- One of a pair of ears on a tracked vehicle's nose, between which a clearing blade's push arm pivots.
- Datum: the outer face of the nose plate, which is wear steel of 450 HB, 38 mm thick. The plate faces forward and down, its normal 52 degrees below the horizontal.
- The pivot axis lies 91 mm off that face, level and across the vehicle.
- The pin is 59.94 mm in diameter. The arm between the ears is 50.8 thick, with 1 mm of play on each side.
- Design load on one ear: 200 kN straight back. That is the full pull of both tracks, 306 kN, met in line with this arm, plus 86 kN from the lifting cylinder, shared by two ears.
- Rubble and mud.
- 20 a year.

Because the nose slopes, a push straight back bends the ear as well as pressing it on to the plate. Across the ear it is 200 x 0.787 = 157 kN at 91 mm, or 14.3 kN m at the foot. I therefore make the foot wide rather than the plate thick. A foot of 148 by 25.4 has a modulus of 92,700 mm³, so bending gives 154 MPa and the direct push another 33. S355 carries that. The nose is thick, hardened steel, so the joint is preheated to 150 °C and welded with low-hydrogen filler; welded cold, it may crack.

The outline is laser cut from plate, with the eye 4 mm under size. A laser can't hold the pin's 0.06 mm of play through 25 mm of steel, so the eye is then bored to 60 H9. The sides stay parallel up to the eye, leaving 44 mm beside it, and the rounded end leaves 36 beyond it. The pin presses on the bore with 200,000 / (25.4 x 60) = 131 MPa. Nothing needs bending.

The part in CadQuery (millimetres):

```python
"""Pivot lug. The origin is the eye's centre, on one side of the ear; X points away from the nose plate, whose outer face lies at x = -height.
NOSE, NOSE_FOOT and BLADE_PIVOT are points on the vehicle: x to the rear, z up from the ground."""

import cadquery as cq

T25 = 25.4
BELLY_Z = 430
NOSE = (-3960, 900)
NOSE_FOOT = (-3360, BELLY_Z)
BLADE_PIVOT = (-3750, 620)


def over(point, a, b):
    """How far along the line a to b, and how far to its left, a point lies."""
    u, w = (cq.Vector(*b) - cq.Vector(*a)).normalized(), cq.Vector(*point) - cq.Vector(*a)
    return w.dot(u), u.cross(w).z


height = over(BLADE_PIVOT, NOSE_FOOT, NOSE)[1]
width = 148
d = 60
t = T25

r = min(width / 2 - 1, d / 2 + 36)

result = (
    cq.Workplane("XY")
    .box(height + r, width, t, centered=(False, True, False))
    .translate((-height, 0, 0))
    .edges("|Z and >X")
    .fillet(r)
    .faces(">Z")
    .workplane(origin=(0, 0, 0))
    .hole(d)
)
```
